- Holds an 8 mm spray hose to a drone's side arm; one per arm, 12,000 a year.
- Arm: smooth carbon tube, 40 mm outside, not to be drilled. The middle of the part sits 345 mm from the hinge.
- Hose axis: 25 mm from the tube's axis on the side away from the body when folded, and 9 mm below it.
- When the arm is folded, its tube rests in a stowing clip whose edge is 8.8 mm inboard of this part's middle. The clip leaves a mouth 35 mm high for the hose on that outer side.
- The hose only needs guiding, but the part must not creep along the tube under vibration.
- Fitted with a screwdriver; sprayed and hosed down.

Since the tube can't be drilled, friction has to hold the part. A slit ring with a 40 mm bore and 2 mm wall, drawn together by one screw, does this and slides on from the arm's end.

It is moulded in PA6-GF30 and is 10 mm wide, so its edge stays 3.8 mm from the stowing clip. The slit is 1.6 mm. Its two ears point down, away from the clip's mouth. A 2.9 mm tapping screw passes one ear and cuts its thread in the other, which a small block thickens so that the screw bites over about 7 mm. No nut is needed.

The hose runs through an eye of 8.4 mm bore beside the ring. It lies free there, so it can shift a little as the arm folds, and the eye stays within the height of the clip's mouth.

The part in FreeCAD (millimetres):

```python
"""Hose clip. z lies along the arm, y points down; the eye is on the side that stays in the mouth of the arm clip."""

import math
import FreeCAD as App
import Part
from FreeCAD import Vector

DRAFT = 1
DEEP_DRAFT = 0.6
SLIT = 1.6
TUBE_D = 40
HOSE_D = 8


def tan(angle):
    return math.tan(math.radians(angle))


def rect(x0, x1, y0, y1, z, radius=0):
    """A closed rectangle at height z, its corners rounded by the radius."""
    if not radius:
        return Part.makePolygon([Vector(x0, y0, z), Vector(x1, y0, z), Vector(x1, y1, z), Vector(x0, y1, z), Vector(x0, y0, z)])
    r, m = radius, radius * (1 - math.sqrt(0.5))
    arcs = [
        (Vector(x0, y0 + r, z), Vector(x0 + m, y0 + m, z), Vector(x0 + r, y0, z)),
        (Vector(x1 - r, y0, z), Vector(x1 - m, y0 + m, z), Vector(x1, y0 + r, z)),
        (Vector(x1, y1 - r, z), Vector(x1 - m, y1 - m, z), Vector(x1 - r, y1, z)),
        (Vector(x0 + r, y1, z), Vector(x0 + m, y1 - m, z), Vector(x0, y1 - r, z)),
    ]
    edges = []
    for arc, after in zip(arcs, arcs[1:] + arcs[:1]):
        edges.append(Part.Arc(*arc).toShape())
        edges.append(Part.LineSegment(arc[2], after[0]).toShape())
    return Part.Wire(edges)


def prism(x0, x1, y0, y1, height, radius=0, draft=DRAFT):
    """The rectangle at z = 0, extruded to the height and drawn in by the draft."""
    by = height * tan(draft)
    low = rect(x0, x1, y0, y1, 0, radius)
    high = rect(x0 + by, x1 - by, y0 + by, y1 - by, height, radius and radius - by)
    return Part.makeLoft([low, high], True, True)


def pin(x, y, height, d, draft=DRAFT):
    """A round of diameter d at z = 0, drawn in toward the height."""
    return Part.makeCone(d / 2, d / 2 - height * tan(draft), height, Vector(x, y, 0))


HOSE_CLIP_EAR, HOSE_CLIP_W, HOSE_CLIP_BITE, HOSE_EYE = 26, 10, 8.8, (-25, 9)

# One half, drafted away from the parting plane z = 0
ring = pin(0, 0, HOSE_CLIP_W / 2, TUBE_D + 2 * 2)
ears = prism(-SLIT / 2 - 4.2, SLIT / 2 + 4.2, TUBE_D / 2, HOSE_CLIP_EAR + 4.5, HOSE_CLIP_W / 2, 1)
eye = pin(*HOSE_EYE, HOSE_CLIP_W / 2, HOSE_D + 5)
screw_boss = prism(-11, -3, 19.5, HOSE_CLIP_EAR + 3, 2.8, 1)
half = ring.multiFuse([ears, eye, screw_boss])

ring_slit = prism(-SLIT / 2, SLIT / 2, 0, 40, HOSE_CLIP_W, draft=-DEEP_DRAFT)
eye_hole = pin(*HOSE_EYE, HOSE_CLIP_W, HOSE_D + 0.4, -DRAFT)
half = half.cut(ring_slit).cut(eye_hole)

clip = half.fuse(half.mirror(Vector(0, 0, 0), Vector(0, 0, 1))).removeSplitter()
clip = clip.cut(Part.makeCylinder(TUBE_D / 2, 2 * HOSE_CLIP_W, Vector(0, 0, -HOSE_CLIP_W)))

# Screw across the ears: clearance on one side of the slit, pilot on the other
clear = Part.makeCylinder(3.2 / 2, HOSE_CLIP_BITE, Vector(0, HOSE_CLIP_EAR, 0), Vector(1, 0, 0))
pilot = Part.makeCylinder(2.3 / 2, HOSE_CLIP_BITE, Vector(0, HOSE_CLIP_EAR, 0), Vector(-1, 0, 0))
clip = clip.cut(clear).cut(pilot)

result = clip.removeSplitter()
Part.show(result)
```
